A robot's cast base is open underneath, and the opening needs a removable cover that keeps fingers and dirt away from the wiring. The opening is 180 x 92 mm. Around it runs a flat ledge, 5 mm above the mounting face, in a recess of 204 x 116 mm with 42 mm corner radii. Measured from the recess's centre, the ledge has M4 threads, 8 mm deep, at x −60, 0 and 60 and y ±52. Nothing may touch the surface that the base is bolted to. The cover carries no load, stays indoors, and is needed 600 times a year.

With no load to carry, this can be a flat blank: 2 mm DC01 sheet, laser-cut and zinc-plated. The outline is 203 x 115 mm, so it has 0.5 mm of play all round in the recess. Six plain 4.5 mm holes meet the threads.

On the ledge the plate leaves 3 mm to the mounting face. A button-head M4 stands 2.2 mm high, so it stays 0.8 mm clear. Countersunk screws would sit lower, but an M4 countersink is about 2.2 mm deep and would break through 2 mm sheet. The holes keep 3.25 mm of metal to the plate's edge, enough for a cover that only has to stay in place.

The part in CadQuery (millimetres):

```python
"""Floor plate."""

import cadquery as cq

CLEAR = {3: 3.4, 4: 4.5, 5: 5.5, 6: 6.6, 8: 9, 10: 11}
SHEET = 2
FLOOR_OPENING = (180, 92, 30)
FLOOR_RECESS = (204, 116, 42)


def both_sides(points):
    return [(x, side * y) for x, y in points for side in (1, -1)]


def rounded(size, height, grow=0):
    return (
        cq.Workplane("XY")
        .rect(size[0] + 2 * grow, size[1] + 2 * grow)
        .extrude(height)
        .edges("|Z")
        .fillet(size[2] + grow)
    )


FLOOR_SCREWS = both_sides([(x, FLOOR_OPENING[1] / 2 + 6) for x in (-60, 0, 60)])

plate = (
    rounded(FLOOR_RECESS, SHEET, grow=-0.5)
    .faces(">Z")
    .workplane(origin=(0, 0, SHEET))
    .pushPoints(FLOOR_SCREWS)
    .hole(CLEAR[4])
)

result = plate
```
